Both feet of a walking toy robot are swung by cranks at the front, while their heels must slide on something fixed. That is this part. It crosses the whole robot and is held by the two motor plates.

Measured in mm from the robot's middle, alike on both sides: the plates lie from 8.9 to 9.36, with 1.7 holes in line. The inner wall of each foot lies from 20.7 to 20.92 and can shift 0.3 sideways; its slot is 1.9 wide. The foot's outer wall begins at 35.7. Nothing else lies in its way between plate and foot.

Each foot slides 11 back and forth across the part, three times a second, and can press on it with 3 N in any direction. The plates are already riveted together when it goes in, from the right. It must not work loose or wander sideways. 30,000 a year.

A plain rod that has to be locked between closed plates is best locked from outside them. It is C10C wire of 1.6 diameter, cold headed, because this steel can still be pressed flat after fitting.

A collar of 3 × 0.8 is upset on the right side and comes to rest on the outside of the right plate. Once the rod is through, it is pinched outside the left plate to 2.3 wide over a length of 1.5. That is wider than the 1.7 hole, so the rod can move neither way.

It reaches 24 on each side, 3.1 past the foot's inner wall, so a sideways shift of 0.3 can't free the heel. It stays far from the outer wall.

The foot loads it 20.8 − 9.36 = 11.4 outside the plate: 3 × 11.4 = 34 N·mm. The weakest section is the pinch, about 0.96 thick: over its modulus of 0.29 mm³ that is about 117 MPa. Both ends are chamfered to find the holes and slots.

CAD program (FreeCAD, mm):

```python
"""Heel rod."""

import math
import FreeCAD as App
import Part
from FreeCAD import Vector

AXLE_D = 1.6
ROD_COLLAR, ROD_PINCH = (3, 0.8), (1.5, 2.3)  # diameter and length; length and width
HEEL_ROD_X = 24
LEAD_IN = 0.3
PLATE_T = 0.46
PLATE_X = 8.9


def turned(profile):
    """A solid of revolution about z from (radius, z) corners."""
    points = [Vector(r, 0, z) for r, z in profile]
    face = Part.Face(Part.makePolygon(points + points[:1]))
    return face.revolve(Vector(0, 0, 0), Vector(0, 0, 1), 360)


def pinched(d, length, width):
    """A stretch of wire pressed flat, from z = 0."""
    thick = (width - math.sqrt(width**2 - (1 - math.pi / 4) * math.pi * d**2)) / (2 - math.pi / 2)
    x, y = thick / 2, (width - thick) / 2
    outline = Part.Wire([
        Part.LineSegment(Vector(x, -y, 0), Vector(x, y, 0)).toShape(),
        Part.Arc(Vector(x, y, 0), Vector(0, width / 2, 0), Vector(-x, y, 0)).toShape(),
        Part.LineSegment(Vector(-x, y, 0), Vector(-x, -y, 0)).toShape(),
        Part.Arc(Vector(-x, -y, 0), Vector(0, -width / 2, 0), Vector(x, -y, 0)).toShape(),
    ])
    return Part.Face(outline).extrude(Vector(0, 0, length))


def rod_profile(start, end):
    """A cross rod whose collar lies on the right motor plate; with no start, the collar is its head."""
    r, collar, under = AXLE_D / 2, ROD_COLLAR[0] / 2, -PLATE_X - PLATE_T
    over = under - ROD_COLLAR[1]
    stub = [(0, start), (r - 0.2, start), (r, start + LEAD_IN), (r, over)] if start else [(0, over)]
    return [*stub, (collar, over), (collar, under), (r, under), (r, end - LEAD_IN), (r - 0.2, end), (0, end)]


HEEL_ROD_ENDS = (-HEEL_ROD_X, HEEL_ROD_X)
closed = True

rod = turned(rod_profile(*HEEL_ROD_ENDS))
if closed:
    pinch_at = Vector(0, 0, PLATE_X + PLATE_T)
    rod = rod.cut(Part.makeCylinder(AXLE_D, ROD_PINCH[0], pinch_at))
    rod = rod.fuse(pinched(AXLE_D, *ROD_PINCH).translated(pinch_at)).removeSplitter()

result = rod
Part.show(result)
```
